All the torque for one side of a sewer crawler, up to 11 N m, enters through this shaft, which also turns a small wheel of its own. Outward from the vehicle's centre plane it meets a bevel wheel (bore 12, 4 mm key) from 30 to 42 mm with a 0.5 mm shim pack on each side, a 17 x 30 x 7 bearing from 44 mm, a spur gear (bore 17, 5 mm key) up to 62.8 mm, a 17 x 24 x 0.15 shim ring that leaves the shaft 0.05 mm of end play, a 17 x 35 x 10 bearing from 65 mm and a 17 x 30 x 7 lip seal from 76.5 mm. Outside the seal, in dirty water, the wheel's hub has a cone at 20° to the axis from 17 mm diameter at 85.5 mm, then a 12 mm hexagon up to an M8 bolt's washer at 101.5 mm; 300 are needed a year.

Turning suits a shaft whose features nearly all share one axis. The material is 420 stainless, because the seal runs on a track that must be hardened and ground and must not rust.

The bevel wheel slides on from the inner end against a shoulder at 42.5 mm, and a circlip in a groove at 29.5 mm holds it. Shims can change sides between the two, which moves the wheel and sets its backlash.

The 12 mm journal is the weak point. If the keyway is taken to leave a 9.5 mm round, 11 N m gives 65 MPa of shear. Beyond the inner bearing and the gear, a collar 2 mm long separates gear and outer bearing. The cone then centres the wheel, the hexagon drives it, and an M8 thread in the end clamps it.

The model, in build123d:

```python
"""Middle axle."""

import math
from build123d import *

THREADS = {2: (0.4, 2.4, 4.4), 2.5: (0.45, 2.9, 5), 3: (0.5, 3.4, 6), 4: (0.7, 4.5, 8), 5: (0.8, 5.5, 10), 6: (1, 6.6, 11), 8: (1.25, 9, 15)}
FINE_TAPS = {(8, 1): 7, (12, 1): 11, (12, 1.5): 10.5}  # tap drills
LEAD = 0.5  # lead-in chamfer
AXLE_D, COLLAR_D, COLLAR_AT = 17, 20, 63
OUTER_BEARING = (17, 35, 10, 22.8)
MID_OUTER_AT = 65
AXLE_SEAL, SEAL_WEB = (17, 30, 7), (27, 1.5)  # DIN 3760, pressed in from outside against a web of this bore and thickness
CONE_D, CONE_ANGLE, CONE_GAP = 13.8, 20, 1.5  # the cone leads the seal's lips on and seats the wheel
HEX_AF = 12
MID_AXLE_END = 101
WHEEL_THREAD = 16
GEAR_KEY = (5, 10, 3)
GEAR_KEY_AT = 57
BEVEL_KEY = (4, 10, 2.5)
BEVEL_KEY_AT = 36
BEVEL_BORE, BEVEL_AT, BEVEL_BACK, MID_AXLE_START = 12, 30, 42, 27
BEVEL_SHIM = (12, 18, 0.5)  # DIN 988, a pack on each side of the wheel; rings of 0.1 change sides until the backlash is 0.1 to 0.2


def face_at(origin, out, x=None):
    """A work plane whose normal points out of the material."""
    return Plane(origin, x_dir=x or ((0, 1, 0) if out[0] else (1, 0, 0)), z_dir=out)


X = (1, 0, 0)
Z = (0, 0, 1)


def circle_of(diameter, count, start=45.0):
    return [(diameter / 2 * math.cos(a), diameter / 2 * math.sin(a)) for a in (math.radians(start + 360 * k / count) for k in range(count))]


def half_section(outline):
    """The face to revolve about z. Corners are (diameter, z) or (diameter, z, chamfer)."""
    corners, points = [Vector(c[0] / 2, 0, c[1]) for c in outline], []
    for k, corner in enumerate(corners):
        cut = outline[k][2] if len(outline[k]) > 2 else 0
        points += [corner + (corners[(k + n) % len(corners)] - corner).normalized() * cut for n in (-1, 1)] if cut else [corner]
    return Face(Wire.make_polygon(points))


def tap_drill(m, pitch=None):
    return FINE_TAPS.get((m, pitch)) or round(m - THREADS[m][0], 2)


def rounded(x0, x1, y0, y1, r):
    """A rectangle between those sides with round corners; a slot where r is half its width."""
    with BuildSketch(mode=Mode.PRIVATE) as shape:
        with Locations(((x0 + x1) / 2, (y0 + y1) / 2)):
            if abs(2 * r - (y1 - y0)) < 1e-6:
                SlotOverall(x1 - x0, y1 - y0)
            else:
                RectangleRounded(x1 - x0, y1 - y0, r)
    return shape.sketch.face()


def pocket(plane, face, depth):
    extrude(plane * face, amount=depth, dir=-plane.z_dir, mode=Mode.SUBTRACT)


def keyseat(key, shaft, at):
    """A closed keyway on the +x side of a shaft along z."""
    w, length, deep = key
    pocket(face_at((shaft / 2, 0, at), X, Z), rounded(-length / 2, length / 2, -w / 2, w / 2, w / 2), deep)


def hexagon(af):
    return Face(Wire.make_polygon([(*p, 0) for p in circle_of(af / math.cos(math.pi / 6), 6, 0)]))


def axle_stations(bearing, end):
    """Where an axle's outer bearing, seal, cone and hexagon begin, and where the cover's nose and the axle end."""
    seal = bearing + OUTER_BEARING[2] + SEAL_WEB[1]
    nose = seal + AXLE_SEAL[2] + LEAD
    return dict(bearing=bearing, seal=seal, nose=nose, cone=nose + CONE_GAP, hexagon=on_cone(nose + CONE_GAP, CONE_D), end=end)


def on_cone(start, d):
    """Where the wheel's seat has narrowed to that diameter."""
    return start + (AXLE_D - d) / 2 / math.tan(math.radians(CONE_ANGLE))


MID_AXLE = axle_stations(MID_OUTER_AT, MID_AXLE_END)


def axle_outline(at, start):
    """From the inner end, given as start, to the wheel's thread; z is measured from the hull's centre plane. The seal's track is hardened to 52 HRC and plunge ground."""
    end = at["end"]
    drilled = end - WHEEL_THREAD - 2 * THREADS[8][0]
    return [*start, (AXLE_D, COLLAR_AT), (COLLAR_D, COLLAR_AT), (COLLAR_D, at["bearing"]), (AXLE_D, at["bearing"]), (AXLE_D, at["cone"]), (CONE_D, at["hexagon"]), (CONE_D, end, 1.5),
            (8, end), (8, end - WHEEL_THREAD), (tap_drill(8), end - WHEEL_THREAD), (tap_drill(8), drilled), (0, drilled - tap_drill(8) / 2 * math.tan(math.radians(20)))]


def wheel_hexagon(at):
    pocket(face_at((0, 0, at["end"]), Z), Face(Wire.make_circle(AXLE_D), [hexagon(HEX_AF - 0.06).outer_wire()]), at["end"] - at["hexagon"])


clip, shoulder = BEVEL_AT - BEVEL_SHIM[2], BEVEL_BACK + BEVEL_SHIM[2]
groove = [(BEVEL_BORE, clip - 1.1), (11.5, clip - 1.1), (11.5, clip), (BEVEL_BORE, clip)]  # DIN 471, 12 x 1
with BuildPart() as axle:
    revolve(half_section(axle_outline(MID_AXLE, [(0, MID_AXLE_START), (BEVEL_BORE, MID_AXLE_START, LEAD), *groove, (BEVEL_BORE, shoulder), (AXLE_D, shoulder, LEAD)])), Axis.Z)
    wheel_hexagon(MID_AXLE)
    keyseat(GEAR_KEY, AXLE_D, GEAR_KEY_AT)
    keyseat(BEVEL_KEY, BEVEL_BORE, BEVEL_KEY_AT)

result = axle.part
```
